The helmet of a toy robot wears a headset, and this piece is its right earphone with a guard that runs forward and down along the cheek, 37° below level. The helmet is a round body 50.8 mm across at ear height, drawn in below toward the chin and domed above with a radius of 23 mm. A 2.7 mm hole points sideways into it, 184.5 mm above the floor, exactly on the seam between the helmet's front and back halves, which must still come apart for repair. A headband ends 9.4 mm above the hole's axis. Expect falls and small fingers; 100,000 a year.

An earphone that sits flat on a round head would leave an open gap. I give the cup a 2.6 mm skirt and cut it to the helmet's surface with 0.05 mm for cement, so it closes on the front half.

The cup is 18.4 mm across, just clear of the headband, and 6.6 mm high, with a 3.6 mm round on its edge for falls. It is hollowed to a 1.5 mm wall so that the white ABS doesn't sink in moulding. A 2.6 mm peg in the middle finds the hole. Cement goes on the front half of the helmet only, but that alone doesn't free the back: a skirt that follows the round helmet inward behind the seam stands 1.7 mm in the way of the back half's edge. So the rim behind the seam, though not the peg, is cut back to the helmet's outline at the seam, carried straight backward with 0.2 mm to spare. That leaves a slot that widens to 1.9 mm at the rear, too narrow for a small finger. The left earphone holds the back in the same way, and the headband by 0.3 mm; I ask their designers for the same cut.

The cheek guard is 3.6 mm thick, measured along the peg, and tapers from about 7.5 mm wide at the cup to 4.3 mm at the tip. Its underside bends inward at 9.4 and 17 mm from the axis, following the cheek without touching it. All of it draws from the mould along the peg.

CAD program (OpenSCAD, mm):

```openscad
// Right ear.

$fn = 96;

WALL = 1.5;
DRAFT = 1;
GLUE_GAP = 0.05;
BACK_PLAY = 0.2;  // between the rim and the helmet's back half, as that slides off
LEAD_IN = 0.3;
PEG_D = 2.6;
PEG_L = 2.2;
HEAD_PROFILE = [[0, 163.8, 0], [16, 164.6, 3], [25.4, 174.5, 17], [25.4, 206.4, 23], [0, 206.6, 0]];
EAR_Z = 184.5;
EAR_X = 24.9;
EAR_D = 18.4;
EAR_H = 6.6;
EAR_EDGE = 3.6;
EAR_SKIRT = 2.6;
BOOM_ANGLE = 37;  // below straight ahead
BOOM_UNDERSIDE = [[0, 0], [9.4, 0], [17, -3.8], [30, -11.4]];
BOOM_T = 3.6;
CHEEK = [[5, 4.4, 0], [22, 2.2, 1.8]];
eps = 0.01;

function unit(v) = v / norm(v);
function xy(p) = [p[0], p[1]];
function narrowing(depth) = depth * tan(DRAFT);

// The points that round corner b, between a and c, by its radius b[2]
function rounded(a, b, c) =
    b[2] == 0 ? [xy(b)] :
    let (
        come = unit(xy(b) - xy(a)),
        go = unit(xy(c) - xy(b)),
        turn = acos(come * go),
        middle = xy(b) + unit(go - come) * b[2] / cos(turn / 2),
        start = atan2(-come[0], come[1]),
        steps = ceil($fn * turn / 360)
    )
    [for (i = [0 : steps]) middle + b[2] * [cos(start + turn * i / steps), sin(start + turn * i / steps)]];

// A flat face through corners [u, v, radius], counterclockwise
module outline(corners) {
    n = len(corners);
    polygon([for (k = [0 : n - 1])
        each rounded(corners[(k + n - 1) % n], corners[k], corners[(k + 1) % n])]);
}

module peg(root, tip, diameter = PEG_D) {
    r = diameter / 2;
    rotate_extrude()
        polygon([[0, tip], [r - LEAD_IN, tip], [r, tip + LEAD_IN], [r, root], [0, root]]);
}

// The helmet's outline at the seam
module head_outline() {
    outline(concat(
        HEAD_PROFILE,
        [for (i = [len(HEAD_PROFILE) - 2 : -1 : 1])
            [-HEAD_PROFILE[i][0], HEAD_PROFILE[i][1], HEAD_PROFILE[i][2]]]
    ), $fn = 144);
}

// The whole helmet, its axis along y
module head_form(gap) {
    rotate([-90, 0, 0])
        rotate_extrude($fn = 144)
            intersection() {
                offset(delta = gap) head_outline();
                translate([0, 150]) square([40, 70]);
            }
}

// Places the helmet under the ear, which is drawn with z outward and its boom along x
module under_ear() {
    rotate([180, 0, 0])
        rotate([0, 0, -180 - BOOM_ANGLE])
            translate([0, -EAR_Z, EAR_X])
                children();
}

// The cup's outside with the skirt that lies on the helmet
module cup() {
    rotate_extrude()
        outline([
            [0, -EAR_SKIRT, 0],
            [EAR_D / 2 - narrowing(EAR_SKIRT), -EAR_SKIRT, 0],
            [EAR_D / 2, 0, 0],
            [EAR_D / 2 - narrowing(EAR_H), EAR_H, EAR_EDGE],
            [0, EAR_H, 0]
        ]);
}

module hollow() {
    r = EAR_D / 2 - WALL;
    bottom = -EAR_SKIRT - 1;
    top = EAR_H - WALL;
    rotate_extrude()
        outline([
            [0, bottom, 0],
            [r, bottom, 0],
            [r - narrowing(top - bottom), top, EAR_EDGE - WALL],
            [0, top, 0]
        ]);
}

// A tail that follows the cheek
module tail() {
    plan = concat(
        [for (c = CHEEK) [c[0], -c[1], c[2]]],
        [for (i = [len(CHEEK) - 1 : -1 : 0]) CHEEK[i]]
    );
    intersection() {
        hull() {
            translate([0, 0, -10])
                linear_extrude(eps) outline(plan);
            translate([0, 0, 10 - eps])
                linear_extrude(eps) offset(delta = -narrowing(20)) outline(plan);
        }
        rotate([90, 0, 0])
            linear_extrude(40, center = true)
                polygon(concat(
                    BOOM_UNDERSIDE,
                    [for (i = [len(BOOM_UNDERSIDE) - 1 : -1 : 0]) BOOM_UNDERSIDE[i] + [0, BOOM_T]]
                ));
    }
}

// A hollow cup with its peg, a skirt that lies on the helmet and a tail that follows the cheek
module right_ear() {
    difference() {
        union() {
            cup();
            tail();
        }
        hollow();
        under_ear() head_form(GLUE_GAP);
        // Behind the seam the rim lets the helmet's back half slide straight off
        under_ear()
            rotate([0, 90, 0])
                linear_extrude(EAR_D)
                    offset(delta = BACK_PLAY) head_outline();
    }
    peg(EAR_H - 1, -PEG_L);
}

right_ear();
```
